- Right-hand one of two front doors on an electrical cabinet. It gives access to the drives and lets cooling air through.
- Front opening: 790 wide, 504 high (mm). Datum: its middle, at the cabinet's front face. The other door ends 1.5 left of the datum.
- Two surface hinges, pins at x = 394, y = ±174. Each takes two M5 screws at x = 378, 24 apart vertically, with a 3 mm backing plate behind.
- Flush pull: needs a 40 x 94 cut-out at (38, 0), in sheet about 1.2 thick.
- A magnetic catch touches the door's back 1.2 behind the front face, x = 50 to 90, y = 229 to 244. The door must attract it.
- Mains parts stand behind the door, so it must be earthed. An M4 stud, welded to its back at (374, 0), takes the earth wire and must stay free of paint.
- Air: at least 4,000 mm² of opening. No finger may enter, and drips must run off.
- 100 a year.

The catch needs a magnetic door and the pull wants 1.2 mm sheet, so it is 1.2 mm DC01, folded and powder coated. The blank is laser-cut, and a forming tool then punches the louvres.

The door is 391.5 x 498 mm. That leaves 3 mm to the other door, 2 mm at the hinge post and 3 mm above and below. Flanges 18 mm deep on all sides keep it flat.

Twenty louvres stand in two columns of ten, 43.5 mm apart. Each is 72 mm long and 5 mm high outside, and opens downward so that drips run past. Its gap is 3.8 mm, too small for a finger, and passes about 250 mm². Together they give 5,000 mm².

The columns lie between the pull's cut-out and the hinges, which leaves plain sheet for the backing plates. Four 5.5 mm holes take the hinge screws. The earth stud, which the model leaves out, is welded on between the hinges before coating and masked from the powder.

The model, in build123d:

```python
"""Right door. Its origin is the middle of its own front face, 197.25 to the right of the brief's datum; x points right, y up and z out of the cabinet."""

import math
from build123d import *

SHEET = 1.2
DOOR_W, DOOR_H, DOOR_DEEP, DOOR_GAP = 391.5, 498, 18, 3
DOOR_X = (DOOR_W + DOOR_GAP) / 2
LOUVRE_L, LOUVRE_W, LOUVRE_H, LOUVRE_PITCH, LOUVRE_ROWS, LOUVRE_X = 72, 12, 5, 43.5, 10, (165, 272.5)
PULL_X = 38
PULL_W = 40
PULL_H = 94
HINGE_X = 394
HINGE_Z = 174
HINGE_HOLE = 16
HINGE_PITCH = 24
METRIC = {3: (0.5, 2.5, 3.4, 6.5, 5.5, 5.7, 2.5), 4: (0.7, 3.3, 4.5, 8.5, 7, 7.6, 3), 5: (0.8, 4.2, 5.5, 10, 8.5, 9.5, 4),
          6: (1, 5, 6.6, 11, 10, 10.5, 5), 8: (1.25, 6.8, 9, 15, 13, 14, 6)}
PX = (1, 0, 0)
PY = (0, 1, 0)
PZ = (0, 0, 1)
NZ = (0, 0, -1)
BOTH = (-1, 1)
CUT = Mode.SUBTRACT
HANG = (Align.CENTER, Align.CENTER, Align.MAX)


def spot(point, way=PZ, along=None):
    """A place on a face whose outward normal is way."""
    return Plane(point, x_dir=along or (PY if abs(Vector(way).X) > 0.9 else PX), z_dir=way).location


def spots(points, way=PZ, along=None):
    return [spot(point, way, along) for point in points]


def block(x0, x1, y0, y1, z0, z1, mode=Mode.ADD):
    with Locations(((x0 + x1) / 2, (y0 + y1) / 2, (z0 + z1) / 2)):
        Box(abs(x1 - x0), abs(y1 - y0), abs(z1 - z0), mode=mode)


def pad(width, height, corner, thick, at=(0, 0, 0), way=PZ, mode=Mode.ADD):
    """A boss or window with round corners."""
    with BuildSketch(Plane(spot(at, way))) as outline:
        RectangleRounded(width, height, corner)
    extrude(outline.sketch, thick, dir=way, mode=mode)


def prism(points, thick, plane=Plane.XY, corner=0, mode=Mode.ADD):
    with BuildSketch(plane) as outline:
        Polygon(*points, align=None)
        if corner:
            fillet(outline.vertices(), corner)
    extrude(outline.sketch, thick, dir=plane.z_dir, mode=mode)


def drill(places, d, depth):
    with Locations(*places):
        Cylinder(d / 2, depth, align=HANG, mode=CUT)


def clearance(places, size, depth):
    drill(places, METRIC[size][2], depth)


def fold(edge, out, up, span, leg, thick, angle=90, radius=None):
    """A bend and its leg, from the middle of a sheet's edge on the bend's outer side. Gives the next edge and its ways."""
    outer = (radius or thick) + thick
    plane = Plane(edge, x_dir=out, z_dir=Vector(out).cross(Vector(up)))

    def on_arc(r, a):
        return Vector(r * math.sin(math.radians(a)), outer - r * math.cos(math.radians(a)))

    ahead = Vector(1, 0).rotate(Axis.Z, angle)
    with BuildSketch(plane) as section:
        with BuildLine():
            for r in (outer, outer - thick):
                ThreePointArc(on_arc(r, 0), on_arc(r, angle / 2), on_arc(r, angle))
            Line((0, 0), (0, thick))
            Polyline(on_arc(outer, angle), on_arc(outer, angle) + ahead * leg, on_arc(outer - thick, angle) + ahead * leg, on_arc(outer - thick, angle))
        make_face()
    extrude(section.sketch, span / 2, both=True)
    hinge = Axis((0, 0, 0), plane.z_dir)
    return plane.from_local_coords(on_arc(outer, angle) + ahead * leg), Vector(out).rotate(hinge, angle), Vector(up).rotate(hinge, angle)


def tray(width, height, deep, thick):
    """A sheet on z = 0 with four flanges; outside sizes."""
    x, y = width / 2 - 2 * thick, height / 2 - 2 * thick
    block(-x, x, -y, y, 0, thick)
    for side in BOTH:
        fold((side * x, 0, 0), (side, 0, 0), PZ, 2 * y, deep - 2 * thick, thick)
        fold((0, side * y, 0), (0, side, 0), PZ, 2 * x, deep - 2 * thick, thick)


def louvre_places(side):
    return [(side * (x - DOOR_X), (row - (LOUVRE_ROWS - 1) / 2) * LOUVRE_PITCH) for x in LOUVRE_X for row in range(LOUVRE_ROWS)]


side = 1

with BuildPart() as hood:
    prism([(-LOUVRE_W / 2, 0), (LOUVRE_W / 2, 0), (-LOUVRE_W / 2, LOUVRE_H)], LOUVRE_L, Plane.YZ.offset(-LOUVRE_L / 2))
    prism([(-LOUVRE_L / 2, 0), (LOUVRE_L / 2, 0), (0, LOUVRE_L / 2)], LOUVRE_W, Plane.XZ.offset(-LOUVRE_W / 2), mode=Mode.INTERSECT)
with BuildPart() as door:
    tray(DOOR_W, DOOR_H, DOOR_DEEP, SHEET)
    mirror(about=Plane.XY, mode=Mode.REPLACE)
    with Locations(*louvre_places(side)):
        add(hood.part)
        with Locations((0, 0, -SHEET)):
            add(hood.part, mode=CUT)
    pad(PULL_W, PULL_H, 3, SHEET, (side * (PULL_X - DOOR_X), 0, 0), NZ, CUT)
    hinge = side * (HINGE_X - HINGE_HOLE - DOOR_X)
    clearance(spots([(hinge, i * HINGE_Z + j * HINGE_PITCH / 2, 0) for i in BOTH for j in BOTH]), 5, SHEET)

result = door.part
```
